Sole plate for a walking robot of 95 kg that may carry 10 kg more. One foot must bear all of it, 1,030 N, even at the very tip of the toes.

Take the point where the ankle's axes cross as datum. The ankle block stands on the plate 51 mm below it; its base reaches 25 mm to each side, 36 mm back and 55 mm forward, and has room for M5 threads. The floor is 70 mm below the datum, with a 6 mm rubber sole in between that is bonded on over the whole underside.

The legs are 190 mm apart and pass each other, so keep the foot under 120 mm wide. Length: 280 mm at most. The foot is swung at every step, so its weight counts. It should fit left and right. Hall floors, dust. 80 a year.

Between block and sole there are 13 mm, and I use them all. The plate is 100 x 250 mm, reaching 66 mm behind the ankle and 184 ahead, and is symmetric, so one piece serves both feet.

Milled 7075-T6 lets me keep a closed 3 mm floor for the bonded sole and put the strength in ribs above it. The worst section is where the first pockets begin, 60 mm ahead of the ankle. The toe load bends it with 1,030 × 124 = 128,000 N mm. Floor and ribs (two rims of 5 mm, one middle rib of 6) have a second moment of about 5,970 mm⁴, which gives 198 MPa at the rib tops. That is well under half the yield.

The pockets save about 0.38 kg per foot. Under the block's four screws the plate stays solid. The M5 screws come from below with sunk heads, so the sole lies flat over them.

The model, in CadQuery:

```python
"""Foot."""

import cadquery as cq

ANKLE_HIGH = 70
HEAD = 8.5  # ISO 4762, class 12.9, set in threadlocker
CLEARANCE = 5.5
GRIP = 7

HEEL_LUG, TOE_LUG = (-36, -22), (30, 55)
SOLE, FOOT_PLATE = 6, 13
FOOT_TOP = SOLE + FOOT_PLATE - ANKLE_HIGH
FOOT_SCREWS = [(x, y) for x in (-16, 16) for y in (sum(HEEL_LUG) / 2, sum(TOE_LUG) / 2)]

low = SOLE - ANKLE_HIGH
floor = low + 3


def oblong(x0, x1, y0, y1, r):
    """A pocket's volume, from its floor to the top of the foot."""
    return (
        cq.Workplane("XY", origin=((x0 + x1) / 2, (y0 + y1) / 2, floor))
        .rect(x1 - x0, y1 - y0)
        .extrude(FOOT_TOP - floor)
        .edges("|Z")
        .fillet(r)
    )


foot = (
    cq.Workplane("XY", origin=(0, 59, low))
    .rect(100, 250)
    .extrude(FOOT_PLATE)
    .edges("|Z and <Y")
    .fillet(30)
    .edges("|Z and >Y")
    .fillet(42)
)

# pockets between the ribs
middle = (floor + FOOT_TOP) / 2
toe_pocket = (
    cq.Workplane("XY", origin=(0, 0, floor))
    .polyline([(3, 113), (45, 113), (45, 156), (22, 178), (3, 178)])
    .close()
    .extrude(FOOT_TOP - floor)
    .edges("|Z and (<X or <Y)")
    .fillet(9)
    .edges(cq.selectors.NearestToPointSelector((45, 156, middle)))
    .fillet(20)
    .edges(cq.selectors.NearestToPointSelector((22, 178, middle)))
    .fillet(12)
)
for pocket in (oblong(3, 45, 60, 108, 9), toe_pocket, oblong(28, 45, -42, 49, 8.2)):
    foot = foot.cut(pocket).cut(pocket.mirror("YZ"))
foot = foot.cut(oblong(-21, 21, -19, 27, 9))

# clearance holes, counterbored from the sole
heads = (
    cq.Workplane("XY", origin=(0, 0, low))
    .pushPoints(FOOT_SCREWS)
    .circle((HEAD + 0.6) / 2)
    .extrude(FOOT_PLATE - GRIP)
)
shanks = (
    cq.Workplane("XY", origin=(0, 0, low))
    .pushPoints(FOOT_SCREWS)
    .circle(CLEARANCE / 2)
    .extrude(FOOT_PLATE)
)

result = foot.cut(heads).cut(shanks)
```
